200 a year are needed of the piece that rides inside a lift's covered column and carries one end of the bridge outside it. Measured from the column's back and centreline, four guide blocks have their tops at 61 mm, at ±50 mm and 80 mm apart along the stroke, each with M5 threads on 32 x 36 mm; the ball nut's axis is at 44 mm, with a 40 mm body 73 mm long and a flange below it with six M6 holes on a 51 mm circle; the way out is a slot on each side between 59 and 78 mm, past a cover ±69 mm wide and 92 mm high, to the bridge's face at 100 mm, with eight M6 holes at ±78 mm, 49 and 64 mm above and below the piece's middle, and two 6 mm dowels at ±78 mm, 35 mm above it. A cable chain hangs with its nearer side at 76 mm, 43 mm off centre, and the loads are 3.75 kN along the screw and a 118 N m tilt. The guide blocks are 44 mm wide, and the column's floor behind the nut is at 11 mm. The piece also carries the chain's moving end, on a post with two M3 screws 26 mm apart, 22 mm off centre on the side away from the hanging chain; a cable clip with an M4 screw, 54.5 mm off centre on that same side; and a sensor flag, which fits either side with two M3 screws 50 mm apart, at 79 mm.

The section is the same from end to end: a boss for the nut, a deck out through both slots and a wing up each side. So I extrude it in 6063-T6, saw it to 155 mm and mill only the seats, wings, ramps, ends and bore.

The deck is 14 mm thick, from 61 to 75 mm. In the slot that leaves 2 mm below and 3 mm above. The wings start at ±71 mm, 2 mm outside the cover, and are 14 mm wide, which leaves 4 mm on each side of the bridge's M6 threads.

The boss is 48 mm wide. Its 40 mm bore is 76 mm deep for the nut, with 4 mm of wall at each side, and continues as a 36 mm hole for the screw.

A 118 N m tilt over blocks 80 mm apart, on two rails, is 740 N per block. Sixteen M5 heads are sunk 7 mm into the deck. Ramps at both ends of the deck lead the cable chain over its edges.

The model, in FreeCAD:

```python
"""Carriage."""

import math
import FreeCAD as App
import Part
from FreeCAD import Vector

PX = Vector(1, 0, 0)
NX = Vector(-1, 0, 0)
PY = Vector(0, 1, 0)
NY = Vector(0, -1, 0)
NZ = Vector(0, 0, -1)
SIDES = (-1, 1)
PITCH = {3: 0.5, 4: 0.7, 5: 0.8, 6: 1, 8: 1.25, 10: 1.5}
CLEARANCE = {3: 3.4, 4: 4.5, 5: 5.5, 6: 6.6, 8: 9}
COUNTERBORE = {3: 6, 4: 8, 5: 9, 6: 11, 8: 14}
LEAD_IN = 0.5
DOWEL_FIT = 0.02  # reamed this much under to hold a dowel
WIDTH = 170
SEAT_Y = 31
RAIL_X = 50
SCREW_Y = 44
UPPER_TOWER_X = 38
CARRIAGE_Z, CARRIAGE_L, CARRIAGE_Y, DECK_T, WING_X = 300, 155, 100, 14, 71
CARRIAGE_MID = CARRIAGE_Z + CARRIAGE_L / 2
BOSS_X, BOSS_Y, CORE_D, NUT_SEAT, BLOCK_ZS = 24, 13, 36, 76, (119, 39)
WING_SCREW_X, WING_SCREW_ZS = 78, (49, 64)
WING_DOWEL_Z = 35
FLAG_Y = 79
FLAG_PITCH = 50
FLAG_T = 2
ADAPTER_T = 10
CHAIN_H = 10
CHAIN_R = 38
CHAIN_END_Z = 352
CHAIN_X = UPPER_TOWER_X + CHAIN_H / 2
CHAIN_END_X = CHAIN_X - 2 * CHAIN_R
FOOTING_SCREWS = (14, 22)
RAMP, RAMP_L = 2, 16  # leads the chain over each end of the deck
POST, POST_L, POST_SCREW_END = 12, 34, 4
POST_X, POST_Z = CHAIN_END_X + (CHAIN_H + POST) / 2, CHAIN_END_Z + (sum(FOOTING_SCREWS) - POST_L) / 2
CLIP_T = 1.2
CLIP_ARM = 10.5
DECK_CLIP_X = -44
DECK_CLIP_Z = 325

# Guide block, size 20
GUIDE_M, GUIDE_TOP, GUIDE_ACROSS, GUIDE_ALONG = 5, 30, 32, 36
# Flanged ball nut
NUT_D, NUT_FLANGE_T, NUT_PCD, NUT_M = 40, 12, 51, 6
NUT_ANGLES = (45, 90, 135, 225, 270, 315)

DECK_Y = SEAT_Y + GUIDE_TOP
DECK_TOP = DECK_Y + DECK_T
BLOCKS = [(a * RAIL_X, CARRIAGE_Z + z) for z in BLOCK_ZS for a in SIDES]


def pairs(x, y, zs):
    return [Vector(side * x, y, z) for z in zs for side in SIDES]


def mirrored(half):
    return half + [(-x, y, r) for x, y, r in reversed(half)]


CARRIAGE_OUTLINE = mirrored([(BOSS_X, BOSS_Y, 5), (BOSS_X, DECK_Y, 0), (WIDTH / 2, DECK_Y, 0), (WIDTH / 2, CARRIAGE_Y, 0), (WING_X, CARRIAGE_Y, 0), (WING_X, DECK_TOP, 0.4)])


def holes(at, up, d, depth, sink_d=0, sink=0):
    """Like holes in one face. sink_d is a counterbore where sink gives its depth, else a 90 degree countersink or lead-in."""
    down = up * -1
    tools = []
    for p in at:
        tool = Part.makeCylinder(d / 2, depth, p, down)
        if sink:
            tool = tool.fuse(Part.makeCylinder(sink_d / 2, sink, p, down))
        elif sink_d:
            tool = tool.fuse(Part.makeCone(sink_d / 2, d / 2, (sink_d - d) / 2, p, down))
        tools.append(tool)
    return tools


def tapped(at, up, m, length, grip, sink=0):
    """Blind tapped holes for screws. grip is the clamped piece."""
    return holes(at, up, m, math.ceil(length - grip + sink + 1.5 * PITCH[m]))


def face_of(*points):
    return Part.Face(Part.makePolygon([Vector(*p) for p in points + points[:1]]))


# Outline
carriage = face_of(*[(x, y, 0) for x, y, _ in CARRIAGE_OUTLINE]).extrude(Vector(0, 0, CARRIAGE_L))
for radius in sorted({r for _, _, r in CARRIAGE_OUTLINE if r}):
    middles = [Vector(x, y, CARRIAGE_L / 2) for x, y, r in CARRIAGE_OUTLINE if r == radius]
    edges = [e for e in carriage.Edges if any(e.CenterOfMass.distanceToPoint(p) < 1e-4 for p in middles)]
    carriage = carriage.makeFillet(radius, edges)

carriage = carriage.cut(Part.makeCylinder(CORE_D / 2, CARRIAGE_L, Vector(0, SCREW_Y, 0)))

# Ramps: slots with 45 degree walls, centred just beyond each end of the deck
wide, deep = 2 * RAMP, 1.5 * RAMP
narrow, floor = wide - deep, DECK_TOP - deep
left, right = CHAIN_X - RAMP_L / 2, CHAIN_X + RAMP_L / 2
ramps = []
for z in (-RAMP, CARRIAGE_L + RAMP):
    section = face_of((left, DECK_TOP, z - wide), (left, DECK_TOP, z + wide), (left, floor, z + narrow), (left, floor, z - narrow))
    ramps.append(section.extrude(Vector(RAMP_L, 0, 0)))
    for x, axis in ((left, NY), (right, PY)):
        half = face_of((x, DECK_TOP, z), (x, DECK_TOP, z + wide), (x, floor, z + narrow), (x, floor, z))
        ramps.append(half.revolve(Vector(x, DECK_TOP, z), axis, 180))
carriage = carriage.cut(ramps)

# Holes, placed in the lift's frame
# Ball nut
drilled = holes([Vector(0, SCREW_Y, CARRIAGE_Z)], NZ, NUT_D, NUT_SEAT, NUT_D + 2 * LEAD_IN)

# Ball nut screw
nut_bolts = [Vector(NUT_PCD / 2 * math.cos(math.radians(a)), SCREW_Y + NUT_PCD / 2 * math.sin(math.radians(a)), CARRIAGE_Z) for a in NUT_ANGLES]
drilled += tapped(nut_bolts, NZ, NUT_M, 25, NUT_FLANGE_T)

# Guide block screw
block_screws = [Vector(x + a * GUIDE_ACROSS / 2, DECK_TOP, z + b * GUIDE_ALONG / 2) for x, z in BLOCKS for a in SIDES for b in SIDES]
drilled += holes(block_screws, PY, CLEARANCE[GUIDE_M], DECK_T, COUNTERBORE[GUIDE_M], 7)

# Adapter screw
drilled += tapped(pairs(WING_SCREW_X, CARRIAGE_Y, [CARRIAGE_MID + s * z for s in SIDES for z in WING_SCREW_ZS]), PY, 6, 16, ADAPTER_T, 6.5)

# Adapter dowel
drilled += holes(pairs(WING_SCREW_X, CARRIAGE_Y, [CARRIAGE_MID + WING_DOWEL_Z]), PY, 6 - DOWEL_FIT, 10 + 0.5)

# Chain post screw
drilled += tapped([Vector(POST_X, DECK_TOP, POST_Z + z) for z in (POST_SCREW_END, POST_L - POST_SCREW_END)], PY, 3, 20, POST)

# Deck clip screw
drilled += tapped([Vector(DECK_CLIP_X - CLIP_ARM, DECK_TOP, DECK_CLIP_Z)], PY, 4, 10, 2 * CLIP_T)

# Flag screw
for side, up in zip(SIDES, (NX, PX)):
    drilled += tapped([Vector(side * WIDTH / 2, FLAG_Y, CARRIAGE_MID + s * FLAG_PITCH / 2) for s in SIDES], up, 3, 8, FLAG_T)

carriage = carriage.cut([tool.translated(Vector(0, 0, -CARRIAGE_Z)) for tool in drilled])

result = carriage.removeSplitter()
Part.show(result)
```
